This part leads 200 A from the upper contact of an outdoor fuse to the line conductor. Its datum is the axis of an M10 bolt and the contact's outer face; "down" is toward the insulator's axis.

- Contact: a silvered strip 32 wide, with two pits 5 across and 1 deep, 12 mm above and below the bolt.
- On top lies a hood with two pegs, 4.6 across and 1 high, at the same places. It ends 24 mm below the bolt. Its sides fold back past this part's edges and leave 36.4 mm flat between them.
- The insulator's end reaches 8 mm out from the face, its top 37 mm below the bolt at the face and 39 mm at the outer end. Stay clear of it.
- Conductor clamp: an M10 bolt with a 16 mm head, 50 to 65 mm out, tightened to 13.5 kN. The clamp, 32 long, lies below and presses the conductor up against this part 12.5 mm to one side of the bolt; its heel bears 15 mm to the other. A tab on the heel's side, 19 mm from the bolt, lies beside this part's edge and keeps the clamp from turning.
- A tug of 200 N downward at the clamp.
- Rain and frost; 20,000 a year.

The clamp decides the material. The conductor takes 13.5 x 15 / 27.5 = 7.4 kN, 4.5 mm outside the bolt head: 33 N·m across the strip. The heel takes the other 6.1 kN, 7 mm outside the head, and bends the strip more: 43 N·m. Over a 32 mm length at 4.76 thick that is about 360 MPa. Soft copper would fold, while hard-rolled brass, which yields at about 430 MPa, holds. At 36 x 4.76 the brass carries only 1.2 A/mm², so its poorer conduction costs about 1 W.

The strip runs 31 mm down from the bolt, bends out over the insulator's end with about 5 mm to spare, and droops 5°. The clamp hole is 55 mm from the corner. The tug there gives 200 x 55 / 136 = 81 MPa at the bend.

Two half-sheared pegs, 4.8 across, drop into the contact's pits, and their own pits take the hood's pegs. So nothing turns on the single bolt. The part is pierced and bent on a press, then tinned.

The part in CadQuery (millimetres):

```python
"""Upper terminal. The origin is on the main bolt's axis, in the middle of the strip's thickness: 2.38 out from the contact's outer face. X points outward, Z up."""

from math import cos, radians, sin, tan
import cadquery as cq

STRIP_CORNER = 3
BOLT_HOLE = 11
PEG_PITCH, PEG_H = 24, 1  # half-sheared pegs astride the upper main bolt
TERMINAL_PEG = 4.8

LAP = 18
BRACKET_T, BRACKET_W, BRACKET_BEND, BRACKET_DROOP = 4.76, 36, 5, 5
BEND_Z = -31
FOOT = 70
UPPER_CLAMP = 55


def on_leg(along, up=0):
    """A place (x, z) on the drooping leg, up square to the strip from its middle line."""
    droop = radians(BRACKET_DROOP)
    return (along * cos(droop) + up * sin(droop), BEND_Z - along * sin(droop) + up * cos(droop))


half = BRACKET_T / 2
mitre = half * tan(radians(90 - BRACKET_DROOP) / 2)
inner = (half, BEND_Z + mitre)
outer = (-half, BEND_Z - mitre)

# Bent strip
sheet = (
    cq.Workplane("XZ")
    .polyline([(-half, LAP), (half, LAP), inner, on_leg(FOOT, half), on_leg(FOOT, -half), outer])
    .close()
    .extrude(BRACKET_W / 2, both=True)
)
sheet = sheet.edges(cq.selectors.NearestToPointSelector((inner[0], 0, inner[1]))).fillet(BRACKET_BEND)
sheet = sheet.edges(cq.selectors.NearestToPointSelector((outer[0], 0, outer[1]))).fillet(BRACKET_BEND + BRACKET_T)
sheet = sheet.faces(">Z").edges("|X").fillet(STRIP_CORNER)
sheet = sheet.faces(">X").edges("not |Y").fillet(STRIP_CORNER)

# Bolt holes
main_bolt = cq.Workplane("YZ").circle(BOLT_HOLE / 2).extrude(BRACKET_T, both=True)
clamp_x, clamp_z = on_leg(UPPER_CLAMP)
square_to_leg = cq.Plane(
    origin=(clamp_x, 0, clamp_z),
    xDir=(0, 1, 0),
    normal=(sin(radians(BRACKET_DROOP)), 0, cos(radians(BRACKET_DROOP))),
)
clamp_bolt = cq.Workplane(square_to_leg).circle(BOLT_HOLE / 2).extrude(BRACKET_T, both=True)
sheet = sheet.cut(main_bolt).cut(clamp_bolt)

# Half-sheared pegs, and the hollows behind them
pegs = (
    cq.Workplane("YZ", origin=(-half, 0, 0))
    .rarray(1, PEG_PITCH, 1, 2)
    .circle(TERMINAL_PEG / 2)
    .extrude(-PEG_H)
)
hollows = pegs.translate((BRACKET_T, 0, 0))

result = sheet.union(pegs).cut(hollows)
```
